This part closes the floor, bow and rear of a firefighting robot's hull between two flat side walls 325 mm apart, whose outline, in mm back from the track's nose and up from the ground, runs (45, 264), (45, 205), (165, 80), (783, 80), (783, 275). The rear passes a 61 mm hose inlet, centred 162 mm up and up to 3 mm off, with four M5 screws on a 118 mm circle; two tow eyes of 7 mm rod, legs 66 and 146 mm off the middle and 208 up, each pulling up to 400 N on the hose's strap, or 900 N on a line that drags the 90 kg robot with its brakes on; and an M20 socket 75 mm left and 246 up, while M20 drains sit in the floor 460 and 750 mm back. Covers sloping 12 degrees at the bow and 26 at the rear seal on foam there, each by four M5 screws 42 and 125 mm off the middle, against hose spray; 40 are needed a year.

The hull must be watertight, so I make floor, bow and rear from one sheet. Only the joints to the two side walls then need long welds. The sheet is 2.5 mm S235, laser-cut with all its holes and folded five times at an inside radius of 2.5 mm, which needs no special tool.

The first and last folds make 24 mm flanges that lie parallel to the covers. Their screws sit 15 mm in from the fold. An M5 thread would find only three turns in 2.5 mm, so the twelve screw places get 6.4 mm holes for press-in nuts.

The inlet's hole is 68 mm: 61 plus 3 mm of float each way and 1 mm of play. The tow eyes' legs pass 8.2 mm holes and are welded all round. At 900 N each leg carries 450 N, on π × 7 × 2.5 = 55 mm² of weld, or 8 MPa. The wall round a leg is weaker: it gives way at about 2π × 235 × 2.5² / 4 = 2,300 N, still 2.5 times the whole pull. Powder coating follows welding.

CAD program (CadQuery, mm):

```python
"""Belly."""

import math
import cadquery as cq


def polar(radius, angle, centre=(0, 0)):
    return centre[0] + radius * math.cos(math.radians(angle)), centre[1] + radius * math.sin(math.radians(angle))


def heading(a, b):
    return math.degrees(math.atan2(b[1] - a[1], b[0] - a[0]))


CLINCH_HOLE = 6.4  # M5 self-clinching nut
HULL_Y, HULL_T = 165, 2.5
WALL_Y = HULL_Y - HULL_T
NOSE, CHIN_Z, KEEL_X, FLOOR_Z, TAIL_X = (43, 269), 205, 165, 80, 783  # chin and floor
DECK_Z, DECK_FRONT_X, DECK_REAR_X, REAR_SLOPE, REAR_RUN = 351, 420, 638, 26, 168
FRONT_SLOPE = heading(NOSE, (DECK_FRONT_X, DECK_Z))
DECK_T = 3
GASKET_T = 2
RIM_DROP = DECK_T + GASKET_T  # the hull's rim below the deck's top
LIP = 24  # the belly's flanges under the deck
LIP_SCREW_IN, LIP_SCREWS_Y = 15, (-125, -42, 42, 125)  # in from the fold, and off the middle
TOW_EYE = (106, 208)
TOW_SPAN = 80
TOW_HOLE = 8.2
DRAINS_X, DRAIN_THREAD = (460, 750), 20  # one-way drains in the floor
FEED_Z = 162
INLET_SCREW_PCD = 118
INLET_SHANK, INLET_FLOAT = 61, 3  # the inlet is clamped where the welded feed pipe brings it, up to so far off centre
INLET_HOLE = INLET_SHANK + 2 * INLET_FLOAT + 1


def shifted(points, by):
    """An open line of points, moved to its left."""
    ways = [heading(a, b) for a, b in zip(points, points[1:])]
    turns = [0, *((b - a + 180) % 360 - 180 for a, b in zip(ways, ways[1:])), 0]
    return [polar(by / math.cos(math.radians(turn / 2)), way + turn / 2 + 90, p) for p, way, turn in zip(points, ways[:1] + ways, turns)]


def folded(points, thickness, radius, half_width):
    """A bent sheet that lies to the left of the points, with every fold to the left."""
    other = shifted(points, thickness)
    sheet = cq.Workplane("XZ").polyline(points + other[::-1]).close().extrude(half_width, both=True)
    for corners, r in ((points[1:-1], radius + thickness), (other[1:-1], radius)):
        for x, z in corners:
            sheet = sheet.edges("|Y").edges(cq.selectors.NearestToPointSelector((x, 0, z))).fillet(r)
    return sheet


def ring(diameter, count, start=0, centre=(0, 0)):
    return [polar(diameter / 2, start + k * 360 / count, centre) for k in range(count)]


def punch(plane, places, diameter, reach=8):
    """Cutters for round holes square to a sheet, at places on its face."""
    return cq.Workplane(plane).pushPoints(places).circle(diameter / 2).extrude(reach, both=True)


def deck_plane(origin, slope):
    """The deck's top, rising along x at the slope."""
    c, s = math.cos(math.radians(slope)), math.sin(math.radians(slope))
    return cq.Plane(origin=(origin[0], 0, origin[1]), xDir=(c, 0, s), normal=(-s, 0, c))


DECK_LINE = [NOSE, (DECK_FRONT_X, DECK_Z), (DECK_REAR_X, DECK_Z), polar(REAR_RUN, -REAR_SLOPE, (DECK_REAR_X, DECK_Z))]
FRONT_DECK = deck_plane(NOSE, FRONT_SLOPE)
REAR_DECK = deck_plane((DECK_REAR_X, DECK_Z), -REAR_SLOPE)
REAR_WALL = cq.Plane(origin=(TAIL_X, 0, FEED_Z), xDir=(0, 1, 0), normal=(1, 0, 0))


def deck_z(x, drop=0):
    line = shifted(DECK_LINE, -drop)
    return min(a[1] + (x - a[0]) * (b[1] - a[1]) / (b[0] - a[0]) for a, b in zip(line, line[1:]))


def under_deck(x0, x1, drop):
    """The line that runs so far below the deck's top."""
    return [(x0, deck_z(x0, drop)), *shifted(DECK_LINE, -drop)[1:3], (x1, deck_z(x1, drop))]


BOW_X = NOSE[0] + 2
RIM = under_deck(BOW_X, TAIL_X, RIM_DROP)
KEEL = [RIM[0], (BOW_X, CHIN_Z), (KEEL_X, FLOOR_Z), (TAIL_X, FLOOR_Z), RIM[-1]]
TAIL_RUN = math.dist(RIM[-1], polar(RIM_DROP, -90 - REAR_SLOPE, DECK_LINE[2]))
NOSE_SCREWS = [(LIP_SCREW_IN + 1, y) for y in LIP_SCREWS_Y]
TAIL_SCREWS = [(TAIL_RUN - LIP_SCREW_IN, y) for y in LIP_SCREWS_Y]
INLET_SCREWS = ring(INLET_SCREW_PCD, 4, 45)
CHARGE_SOCKET = (-75, 84)
DRAINS = [(x, 0) for x in DRAINS_X]
CHARGE_HOLE = 20.2

line = [polar(LIP, FRONT_SLOPE, KEEL[0]), *KEEL, polar(LIP, 180 - REAR_SLOPE, KEEL[-1])]
tow_holes = [(side * TOW_EYE[0] + k * TOW_SPAN / 2, TOW_EYE[1] - FEED_Z) for side in (-1, 1) for k in (-1, 1)]
floor = cq.Plane(origin=(0, 0, FLOOR_Z + HULL_T), xDir=(1, 0, 0), normal=(0, 0, 1))

belly = (
    folded(line, HULL_T, HULL_T, WALL_Y)
    .cut(punch(FRONT_DECK, NOSE_SCREWS, CLINCH_HOLE))
    .cut(punch(REAR_DECK, TAIL_SCREWS, CLINCH_HOLE))
    .cut(punch(REAR_WALL, INLET_SCREWS, CLINCH_HOLE))
    .cut(punch(REAR_WALL, [(0, 0)], INLET_HOLE))
    .cut(punch(REAR_WALL, [CHARGE_SOCKET], CHARGE_HOLE))
    .cut(punch(REAR_WALL, tow_holes, TOW_HOLE))
    .cut(punch(floor, DRAINS, DRAIN_THREAD + 0.2))
)

result = belly
```
